Two bearings carry the operating shaft of an outdoor disconnector, one at each end of its frame. One of them also holds the pin that stops the shaft's travel. The same piece should serve both ends. Angles are seen from inside the frame at the left end, from horizontal.
- Shaft: zinc-plated steel tube, 26.9 mm, turning 116° by hand.
- Frame plate: 5 mm thick, with a hole of 34.3 mm and two of 6.6 mm for M6 screws from outside, 30 from the axis at 19° and 199°.
- Stop pin: 10 mm, pressed in, 48 from the axis at 232°.
- A stop lever on the shaft turns 14.5 mm inside the plate.
- Loads: about 1,000 N on the shaft; 2,000 N on the pin when the lever is pulled hard against it.
- Rain, little care.
- 3,000 a year.

Brass doesn't rust on to a steel shaft that stands still for months, and it needs no separate bush. Hot forging gives the three ears with little waste at 3,000 a year; their sides have 3° of draft. Seat, spigot, bore, threads and pin hole are then cut in one set-up.

A 34 mm spigot, 5 mm long, fills the plate's thickness and carries the shaft's load. The M6 screws clamp it and keep it from turning: the stop pin's 2,000 N at 48 mm puts about 1,600 N on each. Spigot and 14 mm body give a bore 19 mm long: 1,000 N over 27.1 x 19 mm is 1.9 MPa. The bore has 0.2 mm of play on the tube.

The body ends 0.5 mm short of the stop lever, which bears on it endwise. The third ear holds the pin over the full 14 mm, with at least 3 mm of brass round it.

The screw ears lie opposite each other, so the piece, turned round, also fits the other end.

CAD program (CadQuery, mm):

```python
"""Shaft bearing."""

from math import acos, asin, atan2, cos, degrees, dist, radians, sin, tan
import cadquery as cq


def polar(r, angle, at=(0, 0)):
    return (at[0] + r * cos(radians(angle)), at[1] + r * sin(radians(angle)))


def bearing(a, b):
    return degrees(atan2(b[1] - a[1], b[0] - a[0]))


DOWEL_GRIP = 0.02
FORGE_DRAFT, FORGE_STOCK = 3, 1
FRAME_T = 5
BEARING_BOLTS, BEARING_L, BEARING_BORE, BEARING_SPIGOT = [polar(30, a) for a in (19, 199)], 14, 27.1, 34
QUADRANT_HORN = 248
STOP_PIN_R = 48
STOP_PIN_ANGLE = QUADRANT_HORN - degrees(asin(13 / STOP_PIN_R))
STOP_PIN_AT, STOP_PIN_D = polar(STOP_PIN_R, STOP_PIN_ANGLE), 10  # in a third ear of the bearing


def outline(rounds):
    """Round ends (centre, radius), counterclockwise, and the straight flanks between them."""
    flanks = [
        bearing(a, b) - degrees(acos((ra - rb) / dist(a, b)))
        for (a, ra), (b, rb) in zip(rounds, rounds[1:] + rounds[:1])
    ]
    shape = cq.Workplane("XY")
    for i, (at, r) in enumerate(rounds):
        start = flanks[i - 1]
        sweep = (flanks[i] - start) % 360
        first = polar(r, start, at)
        shape = shape.lineTo(*first) if i else shape.moveTo(*first)
        shape = shape.threePointArc(polar(r, start + sweep / 2, at), polar(r, start + sweep, at))
    return shape.close()


# The forging's draft starts FORGE_STOCK below the flange's seat
draft = FORGE_STOCK * tan(radians(FORGE_DRAFT))
hub = ((0, 0), 22 - draft)
ears = [(ear, 8.5 - draft) for ear in BEARING_BOLTS]
stop = (STOP_PIN_AT, 9 - draft)

flange = outline([hub, ears[0], hub, ears[1], stop]).extrude(BEARING_L, taper=FORGE_DRAFT)
spigot = cq.Workplane("XY").circle(BEARING_SPIGOT / 2).extrude(-FRAME_T)

housing = (
    flange.union(spigot)
    .faces(">Z")
    .workplane(origin=(0, 0, BEARING_L))
    .hole(BEARING_BORE)
    .pushPoints(BEARING_BOLTS)
    .hole(6)
    .pushPoints([STOP_PIN_AT])
    .hole(STOP_PIN_D - DOWEL_GRIP)
)

result = housing
```
